- Job: the half of small pliers that passes through the other half and turns in it. 3,000 a year.
- Datum: pivot axis, x rearward, y toward this half's own handle. Its edge lies on y = 0, 16 mm ahead, at least 14 mm long.
- The other half has a 3.3 mm slot between cheeks 8 mm thick overall. Closed, the cheeks end in an 8.8 mm arc about the pivot in front, and a 9.7 mm arc about (0, −1.2) behind.
- The slot's rear end, 8.4 mm from the pivot and square to the other half, must stop the opening at 15°.
- To join the halves, while both are soft and unbored, the slot is spread hot to 9.3 mm, this half's handle is passed through, and the slot is pressed shut again.
- Pivot pin: 2.99 mm.
- A 3 mm stop screw with a domed tip lands on this half at (13.2, 2.2) when the halves are 3.5° apart; its axis then leans 3.5° from y. It works from 0 to 7° and brings 1,150 N.
- A spring strip is pinned to the handle's inner face (from (10, 0.7), at 18°) 36 mm along, by a 1.4 mm pin, 2.6 mm deep.
- A soft PVC grip is moulded over the handle from x = 28 to its end.
- Hand load: 200 N at x = 75.

The tongue decides this piece. It is 3.27 mm thick on a ground pad 14 mm across, clipped by the 12.5 mm width of the joint, so it has 0.03 mm of play in the slot. Round the pad it is 0.1 mm lower on each face, which leaves only the pad to grind and lap. The thicker ends stop at arcs 0.2 mm clear of the closed cheeks, and an end mill can follow them.

The tongue's rear face is turned 15°, so it meets the slot's end flat when the pliers are open. An 8 mm radius leads the tongue into the shank.

The screw's landing is a flat turned 3.5°, 4 mm wide and 3.2 mm long, as it runs out on the shank's slope. It is square to the screw in mid range, so from 0 to 7° the tilt never passes about 3.5° either way.

The material is 42CrMo4, drop forged and milled, then hardened through to 48 HRC for the shank and the joint. The hardening waits until the halves are interlocked, as the hot work on the slot would soften this half again.

The part in build123d (millimetres):

```python
"""Inner member."""

from functools import cache
from math import degrees, radians, sqrt, tan
from build123d import *

OPEN = 15  # degrees between the members, at rest
BOX_W, BOX_T, FACED_TO = 12.5, 8, 16
CHEEK_FRONT_R, TONGUE_FRONT = 8.8, 9.3
CHEEK_REAR_R, CHEEK_REAR_Y = 9.7, 1.2
CROTCH_R = 1  # a cutter's radius
GUSSET_R = 8  # where the tongue joins its shank
SHOULDER_GAP, SHOULDER_TIP = 0.2, 0.6
SLOT_H = 3.3
SLOT_END = 8.4  # the tongue meets the rear end of the slot, which stops the opening
PAD_D, PAD_H, TONGUE_PLAY = 14, 0.1, 0.03  # ground bearing face on each side of the tongue
PIVOT_D = 3
REACH, EDGE_L = 16.5, 16.5
CROWN, NOSE_R = 10, 0.5  # the front falls back from the edge
BEVEL = 40
FACET, FACET_W = 30, 0.4  # a small outer bevel backs the edge, which is a wedge of 70 degrees
LAND = 0.2  # the edge dents a tube without splitting it
THROAT_Y, THROAT_R = 3.1, 2.8
FLARE_X, FLARE_R = 10, 5
JAW_SLOPE, JAW_CHAMFER = 10, 1.7
CROTCH, SPLAY = (10, 0.7), 18
STRAIGHT, BOW_R = 45, 74
WAIST_X, WAIST_R, WAIST_TURN = 6, 40, 30
SEAT_TO, SEAT_R = 39, 3  # end of the flat under the leaf
OVAL = [(0, 0), (0.05, 0.9), (0.03, 1.15), (0.85, 1.15), (0.95, 0.85), (1, 0)]  # half section, drafted on both sides
LAST_ROW, ROW_STEP = 93.5, 8
TANG = [(-2.4, 10, 6.4), (-1.8, 5.9, 4.6), (-1.4, 4.6, 4.3), (-1.2, 4.6, 4.3),
        (-1.1, 4.8, 4.3), (-0.6, 5, 4.3), (-0.1, 5, 4.1), (0.1, 4.9, 4), (0.1, 4.9, 4),  # under the grip
        (0.2, 4.8, 4), (0.3, 4.7, 3.9), (0.4, 4.5, 3.7), (0.6, 4.2, 3.4)]  # under the grip
GRIP = [(-7, 5.7, 6.5, 2.6), (-4.5, 5.7, 6.2, 1.6), (-2.7, 5.9, 5.8, 0.6), (-2.2, 6.1, 5.5), (-1.6, 6.4, 5.5), (-1.4, 6.4, 5.5),
        (-1.4, 6.4, 5.5), (-1.3, 6.3, 5.5), (-1.2, 6.2, 5.4), (-1.1, 6, 5.2), (-0.9, 5.7, 4.9)]
KINK_AT = 30
LEAF_HOLE_AT = 6
PIN_D = 1.4
PIN_HOLE = 3.2
SCREW_X = 13
LANDING_D, LANDING_TURN = 4, 3.5  # flat for the tip, square to the screw when the edges are 1 mm apart
TIP_Y = -3
HALF_W = BOX_W / 2
TONGUE_T = SLOT_H - TONGUE_PLAY
FACET_X = -REACH + FACET_W * tan(radians(CROWN))
LAND_X = FACET_X + FACET_W * tan(radians(FACET))
JAW_KNEE = EDGE_L / 2 - (HALF_W - JAW_CHAMFER) * tan(radians(JAW_SLOPE))
JAW_END = [(0, EDGE_L / 2), (JAW_CHAMFER - HALF_W, JAW_KNEE), (-HALF_W, JAW_KNEE - JAW_CHAMFER)]
SHANK = Pos(*CROTCH) * Rot(Z=SPLAY)
LANDING = Rot(Z=-LANDING_TURN) * Pos(SCREW_X, -TIP_Y)
LEAF_SEAT = SHANK * Pos(KINK_AT + LEAF_HOLE_AT, 0)


def on_shank(along, out=0):
    return tuple((SHANK * Pos(along, out)).position)[:2]


def station(along):
    """The plane across the handle, that far from the crotch; its X points outward."""
    bow = degrees(max(along - STRAIGHT, 0) / BOW_R)
    return Plane(SHANK * Pos(min(along, STRAIGHT), -BOW_R) * Rot(Z=-bow) * Pos(0, BOW_R) * Plane.YZ.location)


@cache
def handle(grip):
    """An oval bar with a round end: the forged tang, or the outside of its grip."""
    rows = GRIP if grip else TANG
    with BuildPart() as bar:
        for row, (inner, outer, height, *fall) in enumerate(rows, 1 - len(rows)):
            with BuildSketch(station(LAST_ROW + row * ROW_STEP)) as oval:
                with BuildLine():
                    for side in (1, -1):
                        Bezier(*[(inner + u * (outer - inner), side * v * (height - sum(fall) * (1 - u))) for u, v in OVAL])
                make_face()
        loft()
        end = station(LAST_ROW)
        revolve(split(oval.sketch, Plane.XY), Axis(end.origin, end.x_dir), 180)
    return bar.part


@cache
def outline(tongue, crotch_r=CROTCH_R):
    """The milled outline of jaw, joint and shank, closed wide of the forged handle."""
    nose = (-REACH + HALF_W * tan(radians(CROWN)), -HALF_W)
    hook = (LAND_X + LAND + THROAT_Y * tan(radians(BEVEL)), -THROAT_Y)
    corner = (-sqrt(CHEEK_FRONT_R**2 - HALF_W**2), HALF_W)
    front = -TONGUE_FRONT if tongue else -CHEEK_FRONT_R
    with BuildSketch() as plan:
        with BuildLine():
            FilletPolyline((0, -HALF_W), nose, (FACET_X, -FACET_W), radius=NOSE_R)
            Polyline((FACET_X, -FACET_W), (LAND_X, 0), (LAND_X + LAND, 0))
            FilletPolyline((LAND_X + LAND, 0), hook, (front, -THROAT_Y), (front, 0), radius=THROAT_R)
            TangentArc((front, 0), corner, tangent=(0, 1))
            Line(corner, (WAIST_X, HALF_W))
            waist = JernArc((WAIST_X, HALF_W), (1, 0), WAIST_R, WAIST_TURN)
            seat = JernArc(on_shank(SEAT_TO), SHANK.x_axis.direction, SEAT_R, -90)
            Polyline(waist @ 1, (waist @ 1) + (0, 30), (120, 40), (120, 0), seat @ 1)
            Polyline(seat @ 0, on_shank(-HALF_W), (0, -HALF_W))
        make_face()
        # Rear end of the joint: the tongue's flat stop face, or the cheeks' arc
        with BuildSketch(mode=Mode.PRIVATE) as rear:
            with Locations((0, -HALF_W)):
                Rectangle(BOX_W, HALF_W + 2, align=Align.MIN)
            if tongue:
                split(bisect_by=Plane(Rot(Z=-OPEN) * Plane.YZ.offset(SLOT_END).location), keep=Keep.BOTTOM)
            else:
                with Locations((0, CHEEK_REAR_Y)):
                    Circle(CHEEK_REAR_R, mode=Mode.INTERSECT)
        add(rear.sketch)
        fillet(plan.vertices().sort_by_distance(CROTCH)[0], GUSSET_R if tongue else crotch_r)
    return plan.sketch


@cache
def member(tongue):
    """Jaw, solid joint and handle."""
    with BuildPart() as part:
        add(handle(grip=False))
        with Locations((CROTCH[0], 0)):
            Box(2 * REACH, 2 * BOX_W, EDGE_L, align=(Align.MAX, Align.CENTER, Align.CENTER))
        extrude(outline(tongue), EDGE_L, both=True, mode=Mode.INTERSECT)
        # Faces of the joint, which flare out to the length of the edge
        with BuildSketch(Plane.XZ):
            with Locations([((FACED_TO - FLARE_X) / 2, side * (BOX_T / 2 + FLARE_R)) for side in (1, -1)]):
                SlotCenterToCenter(FACED_TO + FLARE_X, 2 * FLARE_R)
        extrude(amount=BOX_W, both=True, mode=Mode.SUBTRACT)
        # Two facets at each end of the jaw
        with BuildSketch(Plane.YZ):
            Polygon(*JAW_END, (-HALF_W, EDGE_L / 2), align=None)
            mirror(about=Plane.XZ)
        extrude(amount=-REACH, mode=Mode.SUBTRACT)
        with Locations(LEAF_SEAT * Rot(X=90)):
            Hole(PIN_D / 2, PIN_HOLE)
    return part.part


with BuildPart() as part:
    add(member(tongue=True))
    # Room for a cheek on each face of the tongue
    floor = TONGUE_T / 2 - PAD_H
    with BuildSketch(Plane.XY.offset(floor), Plane.XY.offset(-floor - BOX_T)):
        with Locations((0, -CHEEK_REAR_Y)):
            Circle(CHEEK_REAR_R + SHOULDER_GAP)
        split(bisect_by=Plane.YZ)
        Circle(CHEEK_FRONT_R + SHOULDER_GAP)
        with Locations((0, -SHOULDER_TIP)):
            Rectangle(FLARE_X, HALF_W, align=(Align.MAX, Align.MIN))
    extrude(amount=BOX_T, mode=Mode.SUBTRACT)
    with BuildSketch():
        Circle(PAD_D / 2)
        add(outline(tongue=True), mode=Mode.INTERSECT)
    extrude(amount=TONGUE_T / 2, both=True)
    Hole(PIVOT_D / 2)
    # Landing of the stop screw
    with BuildSketch(Plane(LANDING * Plane.XZ.location)):
        Circle(LANDING_D / 2)
    extrude(amount=HALF_W, mode=Mode.SUBTRACT)

result = part.part
```
